- Last gear of a toy robot's shoulder, and half of its overload clutch. Heights are from the clutch face, positive toward the arm; mm.
- Driven by a 10-tooth pinion, module 0.8, 20°, shifted +0.35, at 28 centres, from −7.8 to −1.2. Ratio 6 to 1.
- Turns freely on a 10.2 shaft when the clutch slips.
- Clutch plate below: 12 pockets, 1 deep, 45° flanks, between radii 7.8 and 11.2.
- A coil spring above, 16 outside and 13.8 inside, presses with 23 N at 8 long. Its far end bears at +10.
- The clutch must slip near 0.35 N m, and the wheel then lifts by 1.
- Room: a plate at −6.3; posts leave a 51 circle.
- Greased, indoors, 9 rpm.
- Two a robot, 200,000 a year.

Gear teeth, clutch teeth and spring seat all fit in one acetal moulding, which slides well on the plate and the shaft.

The pinion and the ratio fix 60 teeth of module 0.8, shifted inward by 0.35 to suit the pinion. The tip circle is 49 mm, inside the posts. The toothed rim is 6 mm wide, and the pinion meshes over 4.4 mm of it. At 0.35 N m a tooth carries 0.35 / 0.024 = 14.6 N, about 10 MPa.

A 2 mm web carries twelve face teeth, 1 mm high with 45° flanks. At 9.5 mm mean radius and friction of 0.2, the spring lets go at about 23 × 9.5 × 1.5 = 330 N mm. The spring's final load should be set by test.

The hub is 13.2 mm across, so it centres the spring. Its 10.45 mm bore runs free on the shaft. The rim's inside is hollow below the web, which keeps walls near 2 mm and helps the gear stay round.

The model, in CadQuery:

```python
"""Arm wheel. The clutch face, from which the brief's heights count, lies at z = -9; +z points toward the arm."""

import math
import cadquery as cq

PIN_DRAFT = 0.7
CORNER_R, ROOT_R = 0.8, 0.5  # inside corners between walls, and the roots of posts and ribs
PLAY = 0.25  # between mouldings that run on each other
COARSE = 0.8
ARM_WHEEL = 60
SHIFT, BACKLASH = 0.35, 0.1  # in modules: pinions are shifted out and wheels in, and each is thinned
FRAME_FLOOR = -17
SHAFT_END_D = 10.2
CLUTCH_Z = -9
CLUTCH_R = (7.5, 11.5)
CLUTCH_TEETH = 12
CLUTCH_DEPTH = 1


def tan(degrees):
    return math.tan(math.radians(degrees))


def polar(radius, degrees):
    return radius * math.cos(math.radians(degrees)), radius * math.sin(math.radians(degrees))


def toothed(count, module, z):
    """The outline of an involute gear at height z, with a tooth on +x."""
    pitch = module * count / 2
    base, root = pitch * math.cos(math.radians(20)), pitch - module * (1.25 + SHIFT)
    tip = pitch + module * (1 - SHIFT)
    middle = 0.6 * root + 0.4 * tip

    def involute(r):
        angle = math.acos(min(base / r, 1))
        return math.degrees(math.tan(angle) - angle)

    def at(r, way, tooth):
        half = math.degrees((math.pi / 2 - 2 * SHIFT * tan(20) - BACKLASH) / count) + involute(pitch) - involute(r)
        return polar(r, 360 * tooth / count + way * half)

    gear = cq.Workplane("XY", origin=(0, 0, z)).moveTo(*at(root, 1, -1))
    for k in range(count):
        gear = (
            gear.lineTo(*at(root, -1, k))
            .threePointArc(at(middle, -1, k), at(tip, -1, k))
            .lineTo(*at(tip, 1, k))
            .threePointArc(at(middle, 1, k), at(root, 1, k))
        )
    return gear.close()


def face_teeth(z):
    """The clutch's ring of teeth with flanks at 45 degrees; they hang under z."""
    inner, outer = CLUTCH_R
    tooth = (
        cq.Workplane("YZ", origin=(inner, 0, 0))
        .polyline([(-0.9 - CLUTCH_DEPTH, z + 0.5), (-0.4, z - CLUTCH_DEPTH), (0.4, z - CLUTCH_DEPTH), (0.9 + CLUTCH_DEPTH, z + 0.5)])
        .close()
        .extrude(outer - inner)
    )
    return [tooth.rotate((0, 0, 0), (0, 0, 1), 360 * k / CLUTCH_TEETH) for k in range(CLUTCH_TEETH)]


low, web = FRAME_FLOOR + 2.4, CLUTCH_Z

hub = (
    cq.Workplane("XZ")
    .polyline([(0, web), (21.5, web), (21.2, web + 2), (6.6, web + 2), (6.5, web + 6), (0, web + 6)])
    .close()
    .revolve(360, (0, 0, 0), (0, 1, 0))
    .edges("%CIRCLE")
    .edges(cq.selectors.RadiusNthSelector(1))
    .fillet(ROOT_R)
)

depth = web - low + 1
recess = (
    cq.Workplane("XY", origin=(0, 0, low - 1))
    .circle(41 / 2 + depth * tan(PIN_DRAFT))
    .extrude(depth, taper=PIN_DRAFT)
    .faces(">Z")
    .edges()
    .fillet(CORNER_R)
)
bore = cq.Workplane("XY", origin=(0, 0, web - 1)).circle((SHAFT_END_D + PLAY) / 2).extrude(1 - web)

wheel = toothed(ARM_WHEEL, COARSE, low).extrude(web - low + 0.4).union(hub).cut(recess).cut(bore)
for tooth in face_teeth(web):
    wheel = wheel.union(tooth)

result = wheel
```
